A fan rotor has twelve separate blades, held between two identical hub halves. Design the half.

Each blade has a round shank of 30 mm and, inside it, a collar 46 mm across and 12 high that begins 114 mm from the fan's axis. Two flats on the collar, 36 mm apart and square to the axis, set the blade's angle. The collar bears outward on a flat ring from 30 to 36 mm in diameter. At 2,240 rpm each blade pulls with about 10 kN.

The halves sit on a steel boss of 70 mm, with six M8 screws on a 104 mm circle, and transmit 184 N m. A fixed drum of 310 mm follows behind; the hub must not stand out beyond it. The rotor is balanced after assembly, and runs in hot, wet smoke. 80 a year.

Twelve blades pulling 10 kN each make the rim the working part. I turn the half from a 6061-T6 disc, 300 mm across, with a 28 mm rim and a 14 mm web to save weight, then mill the blade seats.

Each collar lies in a pocket 17.8 mm deep, whose floor meets its flat and so fixes the blade's angle. Outside the pocket 24 mm of rim hold the collar, which presses there with 10,000 N / 311 mm² = 32 MPa.

The halves touch only inside a 70 mm radius. Further out they stay 0.4 mm apart, and the shank seats are cut 0.04 mm shallow, so twelve M8 bolts between the blades pinch every shank. Without that gap the halves could meet before they grip.

Twelve M6 holes in the web take balancing weights, and both halves have them, so the rotor can be balanced in two planes.

CAD program (CadQuery, mm):

```python
"""Hub half. The built rotor is balanced in the planes of its two halves to ISO 21940 G 6.3, with screws and washers in the tapped holes."""

import math
import cadquery as cq

BLADES = 12
HUB_R, HUB_T, HUB_WEB, HUB_GAP, HUB_BOLT_R, BOSS_D, BOSS_BOLT_R = 150, 28, 14, 0.2, 137, 70, 52
ROOT_D, COLLAR_R, COLLAR, COLLAR_FLATS = 30, 114, (46, 12), 36  # a blade's shank; its collar: radius, diameter and height, across its flats
HUB_LAND, HUB_PINCH = 70, 0.04
BALANCE_R = 88
CLEAR = {3: 3.4, 4: 4.5, 5: 5.5, 6: 6.6, 8: 9, 10: 11, 12: 13.5, 14: 15.5, 16: 17.5, 20: 22}  # clearance holes


def sin(degrees):
    return math.sin(math.radians(degrees))


def cos(degrees):
    return math.cos(math.radians(degrees))


def circle_of(r, count, first=0):
    return [(r * cos(first + 360 * k / count), r * sin(first + 360 * k / count)) for k in range(count)]


HUB_BOLTS, BOSS_BOLTS = circle_of(HUB_BOLT_R, BLADES, 180 / BLADES), circle_of(BOSS_BOLT_R, 6, 0)
POCKET = (COLLAR[0] + 0.4, COLLAR[1] + 0.4, COLLAR_FLATS / 2 - HUB_GAP)  # wide, long, deep
POCKET_R = COLLAR_R + COLLAR[1] - POCKET[1] / 2
BALANCE_HOLES = circle_of(BALANCE_R, BLADES)


def make_hub_blank():
    """z = 0 is the face toward the other half."""
    return (
        cq.Workplane("XZ")
        .polyline([
            (BOSS_D / 2, -HUB_GAP), (HUB_LAND + 0.3, -HUB_GAP), (HUB_LAND + 0.7, 0), (HUB_R, 0), (HUB_R, HUB_T - 3),
            (HUB_R - 3, HUB_T), (108, HUB_T), (102, HUB_WEB), (BOSS_D / 2, HUB_WEB),
        ])
        .close()
        .revolve(360, (0, 0), (0, 1))
    )


pockets = (
    cq.Workplane("XY")
    .polarArray(POCKET_R, 0, 360, BLADES)
    .rect(POCKET[1], POCKET[0])
    .extrude(POCKET[2])
    .edges("|Z")
    .fillet(4.5)
)
hub = make_hub_blank().cut(pockets)

shank = (
    cq.Workplane("YZ", origin=(COLLAR_R + 6, 0, -HUB_GAP - HUB_PINCH))
    .circle(ROOT_D / 2)
    .extrude(HUB_R + 5 - (COLLAR_R + 6))
)
for k in range(BLADES):
    hub = hub.cut(shank.rotate((0, 0, 0), (0, 0, 1), 360 * k / BLADES))

bolt_holes = (
    cq.Workplane("XY", origin=(0, 0, -HUB_GAP))
    .pushPoints(HUB_BOLTS + BOSS_BOLTS)
    .circle(CLEAR[8] / 2)
    .extrude(HUB_T + HUB_GAP)
)
balance_holes = cq.Workplane("XY").pushPoints(BALANCE_HOLES).circle(6 / 2).extrude(HUB_WEB)

result = hub.cut(bolt_holes).cut(balance_holes)
```
